A clear bottle floats on its side as a beacon. Two bands round it take the line's pull and carry the ballast that keeps it upright. Design the band.

- Bottle: 90 mm outside, ±0.5 mm; no drilling or gluing.
- A soft rubber liner 1 mm thick lies between band and bottle and should be squeezed by 0.2 mm.
- Angles are measured from straight down, 0°. A 2.5 mm cord is looped on at 0° and pulls 200 N, up to 30° from plumb along the bottle.
- Ballast: four steel slugs, 6.5 mm across and 18 mm long, as near 0° as possible.
- The upper half should be light, since weight there works against righting.
- The beacon stows in a bay 130 mm square.
- Sea water, sun and knocks on deck.
- 40 a year, without moulds.

I print the band flat in ASA, which stands sun, so the cord and the clamp pull mainly along the layers. It is 112 mm across and 20 mm wide, with a 91.6 mm bore that squeezes the liner by 0.2 mm.

One 4 mm slit, 54° from the bottom, is drawn together by a sunk M3 screw and takes up the bottle's tolerance. The screw's tunnels have pointed roofs, which print without support.

At 0° a 6 mm notch is crossed by a bar 14 mm wide and 5 mm thick, with 3.4 mm under it for the cord. Taken as simply supported, 200 N gives 300 N·mm over about 48 mm³, or 6 MPa. The bar's edges are rounded to 2.7 mm to spare the cord.

Slug pockets lie 11° and 20.5° to each side of the notch. Over the upper 186° I leave six closed air chambers with 45° roofs. Epoxy paint seals the print, so that they stay dry.

The part in CadQuery (millimetres):

```python
"""Collar. Its x points down: there lie the ballast and the eye for one leg of the tether's bridle."""

import math
import cadquery as cq

BODY_R = 45
COLLAR_R, COLLAR_W, COLLAR_EDGE = 56, 20, 0.6
LINER_T = 1
LINER_SQUEEZE = 0.2
SLIT, SLIT_ANGLE = 4, 54  # as printed; in degrees from the bottom (x) toward y
CLAMP_R = 50.4
CLAMP_GRIP = 20
CLAMP_HOLE = 3.6
WASHER_WAY = 7.4
WASHER_SLOT = 0.8
MOUTH_EDGE = 1.2  # where the screw's tunnels leave the rim, their walls end blunt
CHAMBERS, CHAMBER_FROM, CHAMBER_ARC, CHAMBER_RIB = 6, 87, 186, 1.6  # sealed air chambers in the upper part, in degrees
CHAMBER_INNER, CHAMBER_OUTER, CHAMBER_FLOOR = 1.4, 1.8, 1.2  # their walls
EYE_L, EYE_W, EYE_ROUND = 6, 3.4, 1.5  # the eye is a notch with a bar across it
BAR_L, BAR_T, BAR_R = 14, 5, 2.7  # the bar's edges are fully rounded, to more than the cord's diameter
WEIGHT_D, WEIGHT_L, WEIGHT_ANGLES = 6.5, 18, (-20.5, -11, 11, 20.5)  # the ballast, beside the eye
WEIGHT_CAP, WEIGHT_LEAD_IN = 0.4, 0.3  # epoxy closes each pocket
COLLAR_BORE_R = BODY_R + LINER_T - LINER_SQUEEZE
EYE_R = COLLAR_R - BAR_T - EYE_W / 2
WEIGHT_R = (COLLAR_R + COLLAR_BORE_R) / 2
M3_NUT_AF = 5.7
GLUE_PLAY = 0.2  # for epoxy


def mirrored(half):
    """A symmetric outline from its right half."""
    return [*half, *[(-y, z) for y, z in reversed(half)]]


def polar(r, angle):
    """The point at a radius and an angle in degrees."""
    return r * math.cos(math.radians(angle)), r * math.sin(math.radians(angle))


# x points outward, y down, and z along the screw
CLAMP = cq.Plane(
    origin=(*polar(CLAMP_R, SLIT_ANGLE), COLLAR_W / 2),
    xDir=(*polar(1, SLIT_ANGLE), 0),
    normal=(*polar(1, SLIT_ANGLE + 90), 0),
)
WEIGHT_PLACES = [polar(WEIGHT_R, angle) for angle in WEIGHT_ANGLES]

inner, outer = COLLAR_BORE_R + CHAMBER_INNER, COLLAR_R - CHAMBER_OUTER
ridge, step = COLLAR_W - CHAMBER_FLOOR, CHAMBER_ARC / CHAMBERS
eaves = ridge - (outer - inner) / 2
pocket_r = (WEIGHT_D + GLUE_PLAY) / 2

chamber = (
    cq.Workplane("XZ")
    .polyline([(inner, CHAMBER_FLOOR), (outer, CHAMBER_FLOOR), (outer, eaves), ((inner + outer) / 2, ridge), (inner, eaves)])
    .close()
    .revolve(step - CHAMBER_RIB, (0, 0, 0), (0, 1, 0))
)

notch = mirrored([(EYE_L / 2, EYE_R - EYE_W / 2), (EYE_L / 2, COLLAR_R - EYE_ROUND),
                  (EYE_L / 2 + 2 * EYE_ROUND, COLLAR_R + EYE_ROUND)])
bar = (
    cq.Workplane("XZ")
    .center(COLLAR_R - BAR_T + BAR_R, COLLAR_W / 2)
    .slot2D(BAR_L, 2 * BAR_R, 90)
    .extrude(2 * EYE_L, both=True)
)
eye = (
    cq.Workplane("XY")
    .polyline([(r, y) for y, r in notch])
    .close()
    .extrude(COLLAR_W)
    .edges("|Z and (not >X)")
    .fillet(EYE_ROUND)
    .cut(bar)
)

collar = (
    cq.Workplane("XY")
    .circle(COLLAR_R)
    .circle(COLLAR_BORE_R)
    .extrude(COLLAR_W)
    .faces("|Z")
    .edges()
    .chamfer(COLLAR_EDGE)
    .cut(eye)
)

# slit, and ways for screw, washers and nut
collar = collar.cut(cq.Workplane(CLAMP).box(2 * (COLLAR_R - COLLAR_BORE_R), 2 * COLLAR_W, SLIT))
collar = collar.cut(cq.Workplane(CLAMP).circle(CLAMP_HOLE / 2).extrude(CLAMP_GRIP / 2, both=True))
for side, flats in ((1, WASHER_WAY), (-1, M3_NUT_AF)):
    half = flats / 2
    flank = half * math.tan(math.radians(30))
    roof, floor = -flank - half, 2 * flank  # a hexagon with a pointed roof prints without support
    way = (
        cq.Workplane(CLAMP)
        .workplane(offset=side * CLAMP_GRIP / 2)
        .polyline([(0, roof), (half, -flank), (half, flank), (0, floor), (-half, flank), (-half, -flank)])
        .close()
        .extrude(side * COLLAR_R)
    )
    near, far = (side * max(CLAMP_GRIP / 2, math.sqrt((COLLAR_R - MOUTH_EDGE) ** 2 - r ** 2)) for r in (CLAMP_R + half, CLAMP_R))
    mouth = (
        cq.Workplane(cq.Plane(origin=CLAMP.origin, xDir=CLAMP.zDir, normal=CLAMP.xDir * -1))
        .polyline([(near, -flank), (far, roof), (side * COLLAR_R, roof), (side * COLLAR_R, floor), (far, floor), (near, flank)])
        .close()
        .extrude(-COLLAR_R)
    )
    collar = collar.cut(way).cut(mouth)
washer_slot = (
    cq.Workplane(CLAMP)
    .workplane(offset=-CLAMP_GRIP / 2)
    .center(WASHER_WAY / 2, 0)
    .slot2D(2 * WASHER_WAY, WASHER_WAY)
    .extrude(-WASHER_SLOT)
)
collar = collar.cut(washer_slot)

# pockets for the ballast
collar = (
    collar.copyWorkplane(cq.Workplane("XY", origin=(0, 0, COLLAR_W)))
    .pushPoints(WEIGHT_PLACES)
    .cskHole(2 * pocket_r, 2 * (pocket_r + WEIGHT_LEAD_IN), 90, WEIGHT_L + WEIGHT_CAP)
)

for i in range(CHAMBERS):
    collar = collar.cut(chamber.rotate((0, 0, 0), (0, 0, 1), CHAMBER_FROM + CHAMBER_RIB / 2 + i * step))

result = collar
```
